Rear half of a hoist handle's head; it covers the load path but carries no load. Take x to the right, y rearward and z up, from the chain at the head's underside. The halves part at y = 0.

- Front shell's edge: half-width 22 at z 0, 63 at z 46 (about x = -5), 46.5 at z 97, 35 at z 175. Its 6.6 mm screw bosses end at y = -9 with 1 mm spigots, at (x, z) = (±27, 145), (-52 and 42, 66), (-52 and 42, 28).
- Chassis: rim 63 across, z 160 to 175, with a 60 mm groove at z 170 to 172.5 and an M4 thread at the rear, z 165.
- Grip, 38 across, enters from below.
- A 10 mm wide arm on the grip, reaching y = 53.5, moves between z 21 and 45. It must not turn.
- M10 socket at the rear, z 146.
- M8 sensor looking down at (12, 28); its inner nut, 13 across flats, is out of reach.

Dry rooms, 600 a year.

The curved form with its ribs and bosses suits injection moulding, and PC-ABS stands the knocks of a hanging handle. The wall is 3 mm and the sides have 1° of draft along y.

Two half-round ribs hold the shell to the chassis: one enters the 60 mm groove, the other clasps the rim. Six wells bring the 3.5 mm tapping screws in from the rear. Their heads rest at y = -5, and each boss takes the front boss's spigot.

Two ribs, 2.2 mm thick, stand 0.25 mm from each side of the arm over z 21 to 49. They keep the grip from turning through its whole travel. Their roots are rounded by 1.2 mm, as a twisting hand bends them there.

The sensor sits in a pocket 13.4 mm wide, which stops its 13 mm nut from turning, so only the outer nut needs a spanner. Its 8.2 mm hole runs across the mould's pull and is drilled afterwards in a jig. The neck opening is 40 mm, 1 mm clear of the grip.

The model, in CadQuery:

```python
"""Rear shell."""

import math
import cadquery as cq

HEAD_TOP = 175
SHELL_WALL = 3
SHELL_DRAFT = 1
PANEL_X = -5
HEAD_RUNS = [[(0, 0, 22), (3, -0.5, 24.5), (7.5, -2, 33)],
             [(7.5, -2, 33), (11.5, PANEL_X, 52)],
             [(11.5, PANEL_X, 52), (13.5, PANEL_X, 56.5), (18, PANEL_X, 59.5)],
             [(18, PANEL_X, 59.5), (31, PANEL_X, 62), (46, PANEL_X, 63), (62, PANEL_X, 61.5), (76, -4.5, 58.5)],
             [(76, -4.5, 58.5), (97, 0, 46.5)],
             [(97, 0, 46.5), (HEAD_TOP, 0, 35)]]  # z, x of the centre, radius
NECK_HOLE = 40
REAR_SOCKET = (10.3, (0, 40.5, 146), 7)  # diameter, centre of the mouth, depth
SHELL_SCREWS = [(-27, 145), (27, 145), (-52, 66), (42, 66), (-52, 28), (42, 28)]  # x, z
SHELL_BOSS = 6.6
SHELL_WELL = 7.5
BOSS_JOINT = -9
BOSS_SPIGOT = 1
WELL_FLOOR = -5
PRESENCE_HOLE = (8.2, (12, 28, 1), SHELL_WALL)
PRESENCE_BAY = (13.4, 8, 11)  # the pocket that keeps its inner nut from turning: width, room behind the sensor, height
ARM_RIB, ARM_RIB_Y, ARM_RIB_Z, ARM_RIB_ROOT = 2.2, 48, (21, 49), 1.2
RIM_D = 63
RIM_Z = 160
RIM_GROOVE = (60, 170, 172.5)
RIM_SCREW_HOLE = (4.6, (0, 37, 165), 5.3)
REAR_HOLES = (REAR_SOCKET, RIM_SCREW_HOLE)
COLLAR_WALL = 2
ARM_WIDTH = 10


def solids(shapes):
    return cq.Workplane().newObject(list(shapes))


def peg(d, start, way, length, draft=1.0):
    """A moulded boss or core pin along y (way 1 or -1), d across at its start; a negative draft makes it widen."""
    return cq.Solid.makeCone(d / 2, d / 2 - length * math.tan(math.radians(draft)), length,
                             cq.Vector(*start), cq.Vector(0, way, 0))


def head_form(inset=0.0):
    """The rear half of the head; with `inset`, a form inside its wall."""
    rows = [HEAD_RUNS[0][0], *(row for run in HEAD_RUNS for row in run[1:])]
    normals = [cq.Vector(a[0] - b[0], b[2] - a[2], 0).normalized() for a, b in zip(rows, rows[1:])]

    def section(row):
        k = rows.index(row)
        a, b = normals[max(k - 1, 0)], normals[min(k, len(normals) - 1)]
        move = (a + b) * (inset / (1 + a.dot(b)))
        z, r = (HEAD_TOP if row == rows[-1] else row[0] + move.y), row[2] + move.x
        crown = r * (1 - math.tan(math.radians(SHELL_DRAFT)))
        return (cq.Workplane("XY", origin=(row[1], 0, z))
                .moveTo(-r, 0).threePointArc((0, crown), (r, 0)).close().val())

    runs = [cq.Solid.makeLoft([section(row) for row in run]) for run in HEAD_RUNS]
    return cq.Workplane(obj=runs[0]).union(solids(runs[1:]))


def shell_ribs():
    """What holds the chassis in the shell."""
    thinner = RIM_D / 2 * math.tan(math.radians(0.6))
    reach = 1.25 * RIM_D / 2
    ribs = []
    for bore, z0, z1 in ((RIM_GROOVE[0] + 0.3, RIM_GROOVE[1] + 0.15, RIM_GROOVE[2] - 0.15),
                         (RIM_D, RIM_Z + 0.5, RIM_Z + 2.5)):
        rib = (cq.Workplane("YZ")
               .polyline([(0, z0 + thinner), (reach, z0 - thinner / 4), (reach, z1 + thinner / 4), (0, z1 - thinner)])
               .close().extrude(RIM_D, both=True))
        ribs.append(rib.cut(cq.Workplane("XY", origin=(0, 0, z0 - 1)).circle(bore / 2).extrude(z1 - z0 + 2)))
    return ribs[0].union(ribs[1]).intersect(head_form(SHELL_WALL / 2))


def shell_openings():
    """The round openings on the parting, for the grip and the chassis."""
    return [cq.Solid.makeCylinder(d / 2, z1 - z0, cq.Vector(0, 0, z0))
            for d, z0, z1 in ((NECK_HOLE, 0, 9), (RIM_D + 0.1, RIM_GROOVE[2], HEAD_TOP))]


def collars(inside=False):
    """Moulded collars round the rear holes: their part that stands outside the wall, or the part inside."""
    return [peg(d + 2 * COLLAR_WALL, (x, y - depth * inside, z), 1 if inside else -1, depth, -0.6)
            for d, (x, y, z), depth in REAR_HOLES]


def core_pins():
    """The cavity's pins for those holes."""
    return [peg(d, (x, y + 1, z), -1, depth + 2, 0.5) for d, (x, y, z), depth in REAR_HOLES]


def pad(x0, x1, z0, z1, y0, y1, y_true):
    """A moulded block along the pull, which widens from y0 to y1 and has the sizes given at y_true."""
    more = [(y - y_true) * math.copysign(math.tan(math.radians(0.6)), y1 - y0) for y in (y0, y1)]
    return cq.Solid.makeLoft([cq.Workplane("XZ", origin=((x0 + x1) / 2, y, (z0 + z1) / 2))
                              .rect(x1 - x0 + 2 * m, z1 - z0 + 2 * m).val()
                              for y, m in zip((y0, y1), more)], True)


def rear_wells():
    """The wells for the heads of the shell's screws."""
    return [peg(SHELL_WELL, (x, WELL_FLOOR, z), 1, 70, -0.6) for x, z in SHELL_SCREWS]


def rear_room():
    """The room inside the rear shell, round the two ribs that guide the magnet arm and their rounded roots."""
    room = head_form(SHELL_WALL).cut(solids(
        pad(x, x + ARM_RIB, *ARM_RIB_Z, ARM_RIB_Y, ARM_RIB_Y + 16, ARM_RIB_Y)
        for x in (ARM_WIDTH / 2 + 0.25, -ARM_WIDTH / 2 - 0.25 - ARM_RIB)))
    roots = [e for f in room.faces().vals() for w in f.innerWires() for e in w.Edges()]
    return room.newObject(roots).fillet(ARM_RIB_ROOT)


def presence_bay(wall=0.0):
    """The presence sensor's pocket behind the neck, open toward the parting; with `wall`, its outside."""
    _, (x, y, z), depth = PRESENCE_HOLE
    floor, (width, behind, height) = z + depth - wall, PRESENCE_BAY
    return pad(x - width / 2 - wall, x + width / 2 + wall, floor, floor + height,
               y + behind + wall, 0, y - 5 if wall else y + 5)


def rear_moulding():
    boss_room = head_form(SHELL_WALL / 2).union(
        cq.Workplane("XY", origin=(-70, BOSS_JOINT - 1, 10)).box(140, 1 - BOSS_JOINT, HEAD_TOP - 10, centered=False))
    pegs = [peg(SHELL_WELL + 3.6, (x, BOSS_JOINT, z), 1, 70, -0.6) for x, z in SHELL_SCREWS] + collars(inside=True)
    bosses = cq.Workplane(obj=pegs[0]).union(solids(pegs[1:])).intersect(boss_room)

    spigots = [peg(SHELL_BOSS + 0.3, (x, BOSS_JOINT, z), 1, BOSS_SPIGOT) for x, z in SHELL_SCREWS]
    screw_holes = [cq.Solid.makeCylinder(3.8 / 2, WELL_FLOOR - BOSS_JOINT, cq.Vector(x, BOSS_JOINT, z), cq.Vector(0, 1, 0))
                   for x, z in SHELL_SCREWS]
    return (head_form()
            .union(solids([*collars(), presence_bay(SHELL_WALL)]))
            .cut(rear_room())
            .cut(solids([presence_bay()]))
            .union(bosses)
            .union(shell_ribs())
            .cut(solids([*shell_openings(), *rear_wells(), *core_pins()]))
            .cut(solids(spigots))
            .cut(solids(screw_holes)))


hole_d, hole_at, hole_depth = PRESENCE_HOLE
result = rear_moulding().cut(cq.Workplane("XY", origin=hole_at).circle(hole_d / 2).extrude(hole_depth))
```
